- Closes a can of optical fibre that pays out from the inside of its coil while a vehicle swims.
- Datum: the can's mouth, on its axis. Inward means into the can.
- Can: 138 mm bore, 150 mm outside. Three M4 screws come in radially, 7 mm inward of the mouth, and reach to a radius of 59 mm.
- The coil starts 14 mm inward and must not shift.
- A fixed tube, 12.7 mm outside, stands on the axis and ends 3 mm inward. The can is pushed onto it blind and may be a few millimetres off.
- The coil's other end leaves as a 3 mm cable, 50 mm off the axis.
- The fibre must not meet a sharp edge. Flooded with sea water.
- 12 a year, one per vehicle.

The fibre runs over this part for its whole length, so I choose acetal: it is slippery, doesn't corrode and turns cleanly from rod.

A plug of 137.7 mm fits the can's bore with 0.15 mm all round and reaches 14 mm in, right up to the coil, which it keeps in place. A 6 mm rim covers the can's edge. The three M4 threads sit at half the plug's length and are 11 mm deep.

In the middle a socket of 13.2 mm, 10 mm deep, takes the tube with 1 mm left at its end. Its mouth opens to 21 mm, so the tube finds its way in from 4 mm off centre. From the socket an 8 mm hole leads to the coil, and its edge there is rounded to 8 mm radius so that the fibre slides over a curve.

A separate 5 mm hole, 50 mm off the axis, passes the cable.

Left square, two edges would lie sharp in the fibre's way. That of the 8 mm hole at the socket's floor is rounded to 1 mm radius and polished. The other would be that of the 5 mm hole on the coil's side, which the fibre sweeps once the coil has emptied past 50 mm radius. So this hole stops 4 mm short of the coil's side, and only the cable's groove opens there.

The cable comes from the coil's outermost turn, 19 mm further out than its hole, and a plain plug, which touches the coil, would leave it no room to get there; a cable across the face would also catch the sweeping fibre. So a groove on the coil's side leads from the plug's edge to the hole, 2.8 mm wide to grip the cable and 4 mm deep to keep it 1 mm under the face. At the plug's edge it is open toward the can and runs in line with the outermost turn for 12 mm, which is the length that the cable needs to sink 4 mm with bends of 10 mm radius. The groove then bends by 10 mm radius toward the hole, and by as much again where it runs down into it. Its edges on the coil's side are rounded to 1 mm radius and polished. A 2.5 mm cutter with 15 mm reach mills it.

The groove takes the cable from one direction only. I ask the coil's maker to wind the coil so that its outermost turn runs anticlockwise toward the cable's end, seen from inside the can.

CAD program (CadQuery, mm):

```python
"""Bobbin lid."""

from math import radians, tan
import cadquery as cq

GUIDE_SOCKET = (13.2, 10, 4)
BOBBIN_R = 75
BOBBIN_BORE_R = 69
BOBBIN_LENGTH = 146
PACK_LENGTH = 130
LID_FIBRE_Y = 50
CABLE_GROOVE = (2.8, 4, 10)  # width, depth and bending radius
FIBRE_EDGE = 1  # radius of the edges that the fibre may meet; they are polished
THREADS = {3: (0.5, 2.5, 3.4), 4: (0.7, 3.3, 4.5), 5: (0.8, 4.2, 5.5), 6: (1, 5, 6.6), 8: (1.25, 6.8, 9), 10: (1.5, 8.5, 11),
           12: (1.75, 10.2, 13.5), 16: (2, 14, 17.5), 20: (1.5, 18.5, 22)}


def turned(points):
    return cq.Workplane("XZ").polyline(points).close().revolve(360, (0, 0, 0), (0, 1, 0))


def drilled_depth(thread, depth):
    return depth + round(2.5 * THREADS[thread][0] + 0.3)


def tapped(thread, depth):
    """A blind thread with its tap drill's run-out and point."""
    r, core, end = thread / 2, THREADS[thread][1] / 2, drilled_depth(thread, depth)
    return turned([(0, 0.5), (r, 0.5), (r, -depth), (core, -depth), (core, -end), (0, -end - core * tan(radians(31)))])


def cable_groove():
    """From the coil's outermost turn to the cable's hole, and down into it; Z = 0 is the lid's face on the coil's side."""
    width, depth, bend = CABLE_GROOVE
    low, high = LID_FIBRE_Y - width / 2, LID_FIBRE_Y + width / 2
    plan = [(-2, low, 1.3), (45, low, bend), (56.5, 34, 1.5), (62, 38, 2), (51, high, 2), (-2, high, 1.3)]
    height = depth + bend + 1.5
    groove = (
        cq.Workplane("XY", origin=(0, 0, 0.5))
        .polyline([(x, y) for x, y, _ in plan])
        .close()
        .extrude(-height)
    )
    for x, y, corner_r in plan:
        groove = groove.edges(cq.selectors.NearestToPointSelector((x, y, 0.5 - height / 2))).fillet(corner_r)
    floor = (
        cq.Workplane("XZ")
        .moveTo(2.6, -20)
        .lineTo(2.6, -depth - bend)
        .tangentArcPoint((2.6 + bend, -depth), relative=False)
        .lineTo(BOBBIN_R, -depth)
        .lineTo(BOBBIN_R, -20)
        .close()
        .extrude(BOBBIN_R, both=True)
    )
    return groove.cut(floor)


LID_FRONT = -6
LID_R = BOBBIN_BORE_R - 0.15

r, front, back, (socket, depth, funnel) = LID_R, LID_FRONT, BOBBIN_LENGTH - 2 - PACK_LENGTH, GUIDE_SOCKET
part = (
    cq.Workplane("XZ")
    .moveTo(socket / 2, front + depth)
    .lineTo(socket / 2, front + funnel)
    .lineTo(socket / 2 + funnel, front)
    .lineTo(BOBBIN_R - 1, front)
    .lineTo(BOBBIN_R, front + 1)
    .lineTo(BOBBIN_R, back)
    .lineTo(4 + 8, back)
    .tangentArcPoint((4, back - 8), relative=False)
    .lineTo(4, front + depth + FIBRE_EDGE)
    .tangentArcPoint((4 + FIBRE_EDGE, front + depth), relative=False)
    .close()
    .revolve(360, (0, 0, 0), (0, 1, 0))
)
part = part.cut(cable_groove().translate((0, 0, back)))
part = part.edges(">Z").filter(lambda e: e.Center().y > 1).fillet(FIBRE_EDGE)
# The plug gets its diameter after the groove, whose rounded edges so run out at the plug's edge
part = part.cut(turned([(r, 0), (BOBBIN_R + 1, 0), (BOBBIN_R + 1, back + 1), (r - 1.8, back + 1), (r, back - 0.8)]))

tap = tapped(4, 11).rotate((0, 0, 0), (0, 1, 0), 90).translate((LID_R, 0, 7))
for angle in (0, 120, 240):
    part = part.cut(tap.rotate((0, 0, 0), (0, 0, 1), angle))

# from outside, and short of the coil's side
cable_hole = (
    cq.Workplane("XY", origin=(0, LID_FIBRE_Y, front))
    .circle(5 / 2)
    .extrude(back - front - CABLE_GROOVE[1])
)
part = part.cut(cable_hole)

result = part
```
